Behind the sweeping roller of a floor robot, grit is thrown out and air leaks in through the gap under the sole. This part closes that gap and turns the grit back up.

Datum: the roller's axis, 20 mm above the floor.

- The roller is 157 mm long and its blades sweep a radius of 20 mm.
- The sole is a plastic plate from 4.8 to 7 mm above the floor. It has six slots, 8 × 1 mm, at 28 mm pitch, 19 mm behind the axis. The first slot's centre is 8 mm from the roller's right-hand end.
- Above the slots, the blades leave about 12 mm of free height over the floor.
- It drags over tile joints and door strips, wet or dry, and must not scratch.
- Users replace it by hand, with the sole unclipped from the robot.
- 60,000 a year.

A lip that drags on tiles has to bend and wear slowly, so this is a strip of 1 mm EPDM rubber, which also stands water. It is flat throughout, so a steel-rule die cuts it from sheet and no mould is needed.

The strip is 4.8 mm high and fills the gap from sole to floor. At 161 mm it runs 2 mm past each end of the roller, so grit does not slip round the sides.

It needs no other fastener. Six tabs, 8 mm wide, pass through the slots, and each widens to 9.2 mm just above the sole. Those 0.6 mm barbs fold as the tab is pulled through and then hold. Above the barbs the tabs taper to 6 mm so that they start easily.

The taper alone would give fingers nothing to pull. When the barbs reach the underside of the 2.2 mm sole, the taper's end stands only 0.4 mm above its upper face, and 1 mm rubber buckles when it is pushed. So each tab runs on into a tail, 6 mm wide and 15 mm long. The user pulls the tab in by it, then snips it off where the taper ends. The tab then ends 9.6 mm above the floor, clear of the blades by about 1.2 mm.

The part in build123d (millimetres):

```python
"""Scraper. The rubber lip behind the roller: it shuts the gap to the floor and turns grit back up. Its tabs are pulled through the sole by their tails, which are then snipped off.

Drawn flat: x runs along the roller, whose right-hand end is at x = -85; y is the height above the floor, with the roller's axis at y = 20; z is the thickness.
"""

from build123d import *

WALL = 2.2
ROLLER_X = (-85, 72)
HOOD_Z = 7
SCRAPER_T = 1
SCRAPER_TABS = range(-77, 65, 28)
SCRAPER_TAB = 8
PULL_TAIL = 15      # from the taper's end, where it is snipped off


def outline(*corners):
    """A face through corners (x, y), or (x, y, radius) where it is rounded."""
    face = Face(Wire.make_polygon([corner[:2] for corner in corners]))
    for x, y, *radius in corners:
        if radius and radius[0]:
            face = face.fillet_2d(radius[0], [face.vertices().sort_by_distance((x, y, 0))[0]])
    return face if face.normal_at().Z > 0 else -face


def rect(x0, x1, y0, y1, radius=0):
    return outline((x0, y0, radius), (x1, y0, radius), (x1, y1, radius), (x0, y1, radius))


under, half = HOOD_Z - WALL, SCRAPER_TAB / 2
with BuildPart() as scraper:
    with BuildSketch():
        add(rect(ROLLER_X[0] - 2, ROLLER_X[1] + 2, 0, under))
        with Locations([(x, 0) for x in SCRAPER_TABS]):
            add(outline((-half, under), (half, under), (half, HOOD_Z), (half + 0.6, HOOD_Z), (half - 1, HOOD_Z + 2.6), (half - 1, HOOD_Z + 2.6 + PULL_TAIL),
                        (1 - half, HOOD_Z + 2.6 + PULL_TAIL), (1 - half, HOOD_Z + 2.6), (-half - 0.6, HOOD_Z), (-half, HOOD_Z)))
    extrude(amount=SCRAPER_T)

result = scraper.part
```
